The head of an earthing rod hangs on a bare conductor of 6 to 20 mm, between two sprung tongues.
- Datum: rod axis at the tube's end; x sideways, z up.
- Rod: GRP tube, 24 mm bore, in a steel ferrule, 30 mm outside; 4 mm cross pin at z −12; a bead is rolled round the ferrule at z −60.
- Tongues: 20 mm wide, on 4 mm pins at (0.3, 60.4) and (47.4, 64.5). They reach 72 mm up and rest 4 mm apart. Tongues and springs have 6.5 mm central slots at their tips.
- Springs and shunts: clamped by M5 screws on inner faces at (−6, 107), upright, and (45.5, 111.5), flared 10°.
- Lead: tinned copper palm, 15 × 40 × 3 mm, two M6 bolts 24 mm apart; its 10 mm barrel runs down beside the rod.
- Pull 150 N; 4.6 kA for 1 s.
- 15,000 a year, at low cost.

At 15,000 a year, one pressure die-casting in A380 replaces a welded or milled head. It is an inverted U, 20 mm deep, with a band 12.5 mm wide. The back is cored to 3.5 mm rims and a 4 mm front wall, leaving about 160 mm² for the current. Solid bridges stay at the screws and bosses at the bolts.

Under the crown, a 4 mm saddle stops both tongues. A V seat of 100°, 25 mm wide and 5 mm thick, passes through their slots and centres any conductor from 6 to 20 mm. Eyes 8 mm wide hold the pins, with ledges below so that the conductor does not catch on the knuckles. The eyes' sides have 2° of draft, like the rest of the outside, and so draw in 0.14 mm over the 4 mm from the parting plane to each face; square sides would drag in the die.

The spigot is 23.7 mm across and 66 mm long, so it backs the tube under the bead. The lug pad is milled 20 mm from the axis, 2 mm clear of the collar. The clamping seats are milled too, because drafted faces would not lie flat.

CAD program (build123d, mm):

```python
"""Hook."""

from math import cos, degrees, radians, sin, tan
from build123d import *

POLE_D = 30
CROSS_PIN_AT = 12
CROWN_X, CROWN_Z, THROAT_R, BAND, FLARE, SHORT_LEG = 19, 118, 24.5, 12.5, 10, 81
CROWN_R = THROAT_R + BAND
NOSE_W, LEDGE_W, LEDGE_FALL, FLOW_R, CORNER_R = 13, 10.5, 0.5, 8, 2.5
PAD_X, PAD_TOP, PAD_RAMP, FOOT_X, FOOT_Z, GUSSET_W, GUSSET_TOP = -20, 48, 8, 4, 1, 8, 17
COLLAR_D, COLLAR_T, COLLAR_TOP = 36, 5, 9
HOOK_DEPTH, EDGE_R, BLEND_R, SMALL_R = 20, 1.5, 1, 0.6
DRAFT, CORE_DRAFT, PAD_STOCK = 2, 3, 0.6
RIM, FRONT_WALL, BRIDGE, POCKET_R, POCKET_Z = 3.5, 4, 7.5, 2, 10  # the back is cored out
SPIGOT_D, SPIGOT_L, SPIGOT_LEAD, SPIGOT_BORE, SPIGOT_DRAFT = 23.7, 66, 2, 18, 1.5  # it backs the tube under the bead
SADDLE_W, SADDLE_DEPTH, SADDLE_AT = 4, 17, 14  # the tongues' stop, above the crown's centre
VEE_AT, VEE_ANGLE, VEE_W, VEE_RIM, VEE_NECK, VEE_DEPTH = 15, 100, 25, 5, 6, 5  # seat of a 6 to 20 mm conductor
EYE_DEPTH, EYE_R = 8, 4
SCREW_AT, SCREW_HOLE = 11, 5.3  # below the crown's centre
SHUNT_SEAT, WASHER_SEAT, WASHER_SEAT_L, SEAT_R = 0.5, 1, 11, 4  # milled flat into the drafted faces of each leg
BOLT_Z, BOLT_PITCH = 14, 24
BOSS_L, BOSS_W = 13, 12
RELIEF_Z, RELIEF_W, RELIEF_H, RELIEF_L = 5.5, 13, 4, 11  # cored behind the lug
TONGUE_T = 2
TONGUE_TOP, TONGUE_TIP, SWEEP_R, SWEEP, TONGUE_HEEL = 16, 12.5, 140, 15, 19.5
RAMP, RAMP_L, LAND, LAND_L, WAIST_R = 10, 4.5, 9, 2, 2  # the waist closes under the conductor: a greased 6 to 20 mm lifts out at 33 to 60 N
KNUCKLE_R = 2.2
KNUCKLE = 280
HEEL_LEAN = LAND + SWEEP - FLARE / 2
SPRING_TOP = 3
SHUNT_T = 1.3
SHUNT_R = 4.8
BOLT_D = 6
SPRING_PIN_D = 4
PIN_D = 4
DOWN = (Align.CENTER, Align.CENTER, Align.MAX)
LEGS = [Pos(CROWN_X, 0, CROWN_Z), Pos(CROWN_X, 0, CROWN_Z) * Rot(Y=-FLARE) * Rot(Z=180)]
PAD_BOLTS = [Pos(PAD_X, 0, BOLT_Z + k * BOLT_PITCH) * Rot(Y=-90) for k in (0, 1)]  # z points away from the pad
TONGUE_START = Vector(-(SADDLE_W + TONGUE_T) / 2, TONGUE_TOP).rotate(Axis.Z, FLARE / 2)
TONGUE_PATH = [TONGUE_TIP, (WAIST_R + TONGUE_T / 2, RAMP), RAMP_L, (WAIST_R + TONGUE_T / 2, -RAMP - LAND), LAND_L,
               (SWEEP_R - TONGUE_T / 2, -SWEEP), TONGUE_HEEL, (KNUCKLE_R + TONGUE_T / 2, -KNUCKLE)]
SHUNT_START = Vector(SHUNT_T / 2 - THROAT_R - SHUNT_SEAT, -SPRING_TOP)


def strip_line(start, heading, path):
    """The lines and arcs of a bent strip, end to end."""
    ahead, edges = Vector(1, 0).rotate(Axis.Z, heading), []
    for move in path:
        with BuildLine(mode=Mode.PRIVATE):
            edge = JernArc(start, ahead, *move) if isinstance(move, tuple) else Line(start, start + ahead * move)
        start, ahead = edge @ 1, edge % 1
        edges.append(edge.edge())
    return edges


TONGUE_LINE = strip_line(TONGUE_START, FLARE / 2 - 90, TONGUE_PATH)
PIVOT_X, PIVOT_Z, _ = TONGUE_LINE[-1].arc_center
PIVOT = Pos(PIVOT_X, 0, PIVOT_Z)
LEDGE_Z = PIVOT_Z - KNUCKLE_R - TONGUE_T - 1
LOOP_R = SHUNT_R + SHUNT_T / 2
LOOP_Z = PIVOT_Z + ((SHUNT_START.X + LOOP_R - PIVOT_X) * cos(radians(HEEL_LEAN)) + SHUNT_R + SHUNT_T - KNUCKLE_R) / sin(radians(HEEL_LEAN))
SHUNT_CUT = [(SEAT_R - THROAT_R - SHUNT_SEAT, z) for z in (-SPRING_TOP, LOOP_Z - 2 * SHUNT_SEAT)]
WASHER_CUT = [(WASHER_SEAT - CROWN_R - SEAT_R, side * WASHER_SEAT_L / 2 - SCREW_AT) for side in (-1, 1)]


def on_short_leg(*spots):
    """Points of the short leg's frame, in the hook's outline."""
    places = [(LEGS[1] * Pos(x, 0, z)).position for x, z in spots]
    return [(place.X, place.Z) for place in places]


def drafted(sketch, depth, angle, radius=0):
    """A sketch drawn from the parting plane toward the front, with draft and, given a radius, a rounded edge."""
    with BuildPart(mode=Mode.PRIVATE) as body:
        extrude(sketch, depth, dir=(0, 0, 1))
        draft(body.faces().sort_by(Axis.Z)[1:-1], Plane.XY, angle)
        if radius:
            fillet(body.faces().sort_by(Axis.Z)[-1].edges(), radius)
    return Rot(X=90) * body.part


def hook_outline():
    """Crown, long leg and foot, and the flared short leg; a ledge under each knuckle keeps the conductor from catching."""
    pad, ledge = PAD_X - PAD_STOCK, CROWN_Z + LEDGE_Z
    with BuildSketch(mode=Mode.PRIVATE) as outline:
        with BuildLine():
            crown, throat = [CenterArc((CROWN_X, CROWN_Z), r, FLARE, 180 - FLARE) for r in (CROWN_R, THROAT_R)]
            FilletPolyline(crown @ 1, (CROWN_X - CROWN_R, PAD_TOP + PAD_RAMP), (pad, PAD_TOP), (pad, FOOT_Z), (FOOT_X + GUSSET_W, FOOT_Z),
                           (FOOT_X, GUSSET_TOP), (FOOT_X, ledge), (CROWN_X - THROAT_R, ledge + LEDGE_FALL), throat @ 1,
                           radius=[FLOW_R, FLOW_R, CORNER_R, CORNER_R, FLOW_R, CORNER_R, EDGE_R])
            tip = on_short_leg((-CROWN_R, -SHORT_LEG), (NOSE_W - CROWN_R, -SHORT_LEG), (LEDGE_W - THROAT_R, LEDGE_Z), (-THROAT_R, LEDGE_Z + LEDGE_FALL))
            FilletPolyline(crown @ 0, *tip, throat @ 0, radius=[FLOW_R, BAND / 2, CORNER_R, EDGE_R])
        make_face()
    return outline.sketch


def hook_pockets():
    """Pockets in the back keep the walls even; bridges stay at the screws, and bosses at the bolts."""
    slot, middle, top = BAND - 2 * RIM, THROAT_R + BAND / 2, -SCREW_AT - BRIDGE / 2
    past = degrees((SCREW_AT - BRIDGE / 2 - slot / 2) / middle)
    with BuildSketch(mode=Mode.PRIVATE) as pockets:
        with Locations((PAD_X + FRONT_WALL, POCKET_Z)):
            Rectangle(FOOT_X - PAD_X - FRONT_WALL - RIM, CROWN_Z + LEDGE_Z - RIM - POCKET_Z, align=Align.MIN)
        with Locations(*[(PAD_X, bolt.position.Z) for bolt in PAD_BOLTS]):
            Rectangle(2 * BOSS_L, BOSS_W, mode=Mode.SUBTRACT)
        with Locations((CROWN_X - middle, CROWN_Z + top)):
            Rectangle(slot, top - PIVOT_Z + RIM, align=(Align.CENTER, Align.MAX))
        Polygon(*on_short_leg((RIM - CROWN_R, top), (-THROAT_R - RIM, top), (-THROAT_R - RIM, LEDGE_Z - RIM + LEDGE_FALL),
                              (LEDGE_W - THROAT_R - 1.5 * RIM, LEDGE_Z - RIM), (-THROAT_R - RIM, RIM - SHORT_LEG), (RIM - CROWN_R, RIM - SHORT_LEG)), align=None)
        fillet(pockets.vertices(), POCKET_R)
        with BuildLine():
            near, far = [CenterArc((CROWN_X, CROWN_Z), r, FLARE - past, 180 - FLARE + 2 * past) for r in (THROAT_R + RIM, CROWN_R - RIM)]
            TangentArc(near @ 0, far @ 0, tangent=-(near % 0))
            TangentArc(near @ 1, far @ 1, tangent=near % 1)
        make_face()
    return pockets.sketch


def hook_casting():
    with BuildPart() as hook:
        add(drafted(hook_outline(), HOOK_DEPTH / 2, DRAFT, EDGE_R))
        # The saddle stops both tongues.
        with BuildSketch(mode=Mode.PRIVATE) as saddle:
            with Locations(Location((CROWN_X, CROWN_Z), FLARE / 2) * Pos(0, SADDLE_AT)):
                RectangleRounded(SADDLE_W, THROAT_R + RIM - SADDLE_AT, BLEND_R, align=(Align.CENTER, Align.MIN))
        add(drafted(saddle.sketch, SADDLE_DEPTH / 2, DRAFT, SMALL_R))
        fillet(hook.edges(Select.NEW).filter_by_position(Axis.Y, -SADDLE_DEPTH, -BLEND_R), BLEND_R)
        # The V seat centres the conductor, whichever way the lead pulls; it is wider than the tongues can open.
        with BuildSketch(mode=Mode.PRIVATE) as vee:
            low = VEE_AT - VEE_W / 2 / tan(radians(VEE_ANGLE / 2))
            flank = [(VEE_W / 2, low), (VEE_W / 2, low + VEE_RIM), (VEE_NECK / 2, THROAT_R + RIM / 2)]
            with Locations(Location((CROWN_X, CROWN_Z), FLARE / 2)):
                Polygon((0, VEE_AT), *flank, *[(-x, z) for x, z in reversed(flank)], align=None)
            fillet(vee.vertices(), EDGE_R)
        add(drafted(vee.sketch, VEE_DEPTH / 2, DRAFT, SMALL_R))
        fillet(hook.edges(Select.NEW).filter_by_position(Axis.Z, CROWN_Z + SADDLE_AT + BLEND_R, CROWN_Z + CROWN_R), SMALL_R)
        # An eye on each leg carries a tongue's pin; the short leg's frame faces backward, so its half is mirrored.
        eye = pin_eye()
        for leg, half in zip(LEGS, (eye, eye.mirror(Plane.XZ))):
            add(leg * half)
            fillet(hook.edges(Select.NEW).filter_by_position(Axis.Y, -EYE_DEPTH, -SMALL_R), SMALL_R)
        mirror(about=Plane.XZ)
        # Collar and spigot; the spigot is bonded into the tube's 24 mm bore.
        with BuildSketch(Plane.XZ) as collar:
            with BuildLine():
                lift = (COLLAR_D - SPIGOT_D) / 2 * tan(radians(DRAFT))
                rim = FilletPolyline((SPIGOT_D / 2, SPIGOT_LEAD - SPIGOT_L), (SPIGOT_D / 2, 0), (COLLAR_D / 2, lift), (COLLAR_D / 2, COLLAR_T),
                                     (FOOT_X, COLLAR_TOP), radius=[SMALL_R, EDGE_R, EDGE_R])
                Polyline(rim @ 1, (0, COLLAR_TOP), (0, -SPIGOT_L), ((SPIGOT_D - SPIGOT_LEAD) / 2, -SPIGOT_L), rim @ 0)
            make_face()
        revolve(collar.sketch, Axis.Z)
        fillet(hook.edges(Select.NEW), BLEND_R)
        add([spigot_core(), relief_core()], mode=Mode.SUBTRACT)
        with Locations((0, HOOK_DEPTH / 2, 0)):
            for pocket in hook_pockets().faces():
                add(drafted(pocket, HOOK_DEPTH - FRONT_WALL, CORE_DRAFT, BLEND_R), mode=Mode.SUBTRACT)
    return hook.part


def pin_eye():
    """The front half of an eye, in a leg's frame: a round end, and a foot that stands on the ledge, both with draft."""
    with BuildPart(mode=Mode.PRIVATE) as eye:
        with BuildSketch(mode=Mode.PRIVATE) as end:
            with Locations((PIVOT_X - EYE_R, PIVOT_Z)):
                SlotCenterToCenter(2 * EYE_R, 2 * EYE_R)
        with BuildSketch(mode=Mode.PRIVATE) as foot:
            with Locations((PIVOT_X + EYE_R / 2, PIVOT_Z)):
                RectangleRounded(3 * EYE_R, 2 * EYE_R, BLEND_R, align=(Align.MAX, Align.MAX))
        add(drafted(end.sketch, EYE_DEPTH / 2, DRAFT))
        add(drafted(foot.sketch, EYE_DEPTH / 2, DRAFT))
    return eye.part


def spigot_core():
    with BuildPart() as core:
        with BuildSketch(Plane.XY.offset(-SPIGOT_L)):
            Circle(SPIGOT_BORE / 2)
        extrude(amount=SPIGOT_L + POCKET_Z - RIM, taper=SPIGOT_DRAFT)
        fillet(core.edges().sort_by(Axis.Z)[-1], CORNER_R)
    return core.part


def relief_core():
    with BuildPart(mode=Mode.PRIVATE) as core:
        with BuildSketch():
            SlotOverall(RELIEF_W, RELIEF_H)
        extrude(amount=RELIEF_L, taper=CORE_DRAFT)
        fillet(core.faces().sort_by(Axis.Z)[-1].edges(), BLEND_R)
    return Pos(PAD_X - PAD_STOCK, 0, RELIEF_Z) * Rot(Y=90) * Rot(Z=90) * core.part


def cross_hole(z):
    """The ferrule's holes guide the drill through tube and spigot, once the three are bonded."""
    add(Solid.make_cylinder(SPRING_PIN_D / 2, 2 * POLE_D, Plane((0, -POLE_D, z), z_dir=(0, 1, 0))), mode=Mode.SUBTRACT)


with BuildPart() as hook:
    add(hook_casting())
    split(bisect_by=Plane.YZ.offset(PAD_X))  # the milled pad takes a two-hole lug M6
    with Locations(*PAD_BOLTS):
        Cylinder(BOLT_D / 2, BOSS_L + 2, align=DOWN, mode=Mode.SUBTRACT)
    with BuildSketch(*[Plane(leg * Rot(X=90)) for leg in LEGS]):
        for (x, z0), (_, z1) in (SHUNT_CUT, WASHER_CUT):
            with Locations((x, (z0 + z1) / 2)):
                SlotCenterToCenter(abs(z1 - z0), 2 * SEAT_R, rotation=90)
    extrude(amount=HOOK_DEPTH, both=True, mode=Mode.SUBTRACT)
    with Locations(*[leg * Pos(-THROAT_R - BAND / 2, 0, -SCREW_AT) * Rot(Y=90) for leg in LEGS]):
        Cylinder(SCREW_HOLE / 2, BAND + 2, mode=Mode.SUBTRACT)
    with Locations(*[leg * PIVOT * Rot(X=90) for leg in LEGS]):
        Cylinder(PIN_D / 2, HOOK_DEPTH, mode=Mode.SUBTRACT)
    cross_hole(-CROSS_PIN_AT)

result = hook.part
```
